The sloping cover over our mower's electrics box needs something to seal against at its left and right ends. Please design that support; one shape should serve both ends, 1,200 a year.

Datum: y forward, z up, x from the centreline. The cover is 2 mm sheet, bent with 2 mm inside radii, and ends at x = 307. Its outer face runs level at z = 555 from y = -303 back to y = -378, slopes down at 44 degrees to y = -490, then drops vertically. The side plate's inner face is at x = 308. The tray's wall ends the run at y = -308, and its rear lip at z = 347.

A foam tape 10 wide and 3 thick lies between support and cover, and should be squeezed to 2. Panel devices inside reach out to x = 268. The load is only the foam's pressure, outdoors in rain and vibration.

The support has to run parallel to the cover at one fixed depth, or the foam leaks where the gap nears the tape's free 3 mm. Cover plus squeezed foam is 2 + 2 mm, so the ledge's upper face lies 4 mm under the cover's outer face along all three flats. At the two bends the foam's gap opens from 2 to 2.3 mm, because the cover's inside radius is 2 mm and the ledge's outside radius 4. The 3 mm tape is still squeezed by over 0.6 mm there, so it stays shut.

I make it a strip of 2 mm S235, laser-cut and folded twice, by 44 and 46 degrees, with 2 mm inside radii. It is welded by its edge to the side plate, from below and without a break: a bead on top would lift the tape, and rain that gets past the cover's end would run through any gap in the weld. The strip is symmetrical across its width, so the same piece fits left and right.

A width of 14 mm carries the 10 mm tape with 4 mm to spare for sticking it on by hand. The ledge then ends at x = 294, still 26 mm from the panel devices. It runs from the tray's wall to the top of the rear lip, so the foam is backed all along.

The part in FreeCAD (millimetres):

```python
"""Cover ledge.

y and z are the brief's; x = 0 is the middle of the strip's width, which stands 301 to either side of the centreline.
"""

import math
import FreeCAD as App
import Part
from FreeCAD import Vector

COVER = 2
PLATE = 3
TOP_Z = 555
TAIL_Y = -490
BOX_Y, PANEL_Y, PANEL_ANGLE = -305, -378, 44
TRAY_LIP_Z = 347
LEDGE_W = 14
SEAL_SQUEEZED = 2
LEDGE_AXIS = 3 * COVER + SEAL_SQUEEZED  # how far under the cover's face the centres of the ledge's bends lie


def rounded(*points):
    """A polygon in the YZ plane; a corner with a third number is rounded with that radius."""
    corners = [Vector(0, p[0], p[1]) for p in points]
    starts, ends, arcs = [], [], []
    for i, (p, c) in enumerate(zip(points, corners)):
        if len(p) == 3:
            r = p[2]
            a = (corners[i - 1] - c).normalize()
            b = (corners[(i + 1) % len(corners)] - c).normalize()
            half = a.getAngle(b) / 2
            start, end = c + a * (r / math.tan(half)), c + b * (r / math.tan(half))
            middle = c + (a + b).normalize() * (r / math.sin(half) - r)
            arcs.append(Part.Arc(start, middle, end).toShape())
        else:
            start = end = c
            arcs.append(None)
        starts.append(start)
        ends.append(end)
    edges = []
    for i, arc in enumerate(arcs):
        edges.append(Part.LineSegment(ends[i - 1], starts[i]).toShape())
        if arc:
            edges.append(arc)
    return Part.Face(Part.Wire(edges))


def folded(points, t, r=None):
    """The section of a folded sheet with inside radius r: its metal lies to the left of the points."""
    r, line = r or t, [Vector(0, *p) for p in points]
    left = [Vector(0, a.z - b.z, b.y - a.y).normalize() for a, b in zip(line, line[1:])]
    first, last = line[0] + left[0] * t, line[-1] + left[-1] * t
    near, far = [points[0]], [(first.y, first.z)]
    for p, a, b in zip(line[1:], left, left[1:]):
        outside, q = a.cross(b).x > 0, p + (a + b) * (t / (1 + a.dot(b)))
        near.append((p.y, p.z, r + t * outside))
        far.append((q.y, q.z, r + t * (not outside)))
    return rounded(*near, points[-1], (last.y, last.z), *far[::-1])


inset = COVER + SEAL_SQUEEZED
t = COVER
width = LEDGE_W

top, back = TOP_Z - inset, TAIL_Y + inset
crest = PANEL_Y + inset * math.tan(math.radians(PANEL_ANGLE / 2))
foot = top - (crest - back) * math.tan(math.radians(PANEL_ANGLE))
section = folded([(BOX_Y - PLATE, top), (crest, top), (back, foot), (back, TRAY_LIP_Z)], t, LEDGE_AXIS - inset - t)
strip = section.translated(Vector(-width / 2, 0, 0)).extrude(Vector(width, 0, 0))

result = strip
Part.show(result)
```
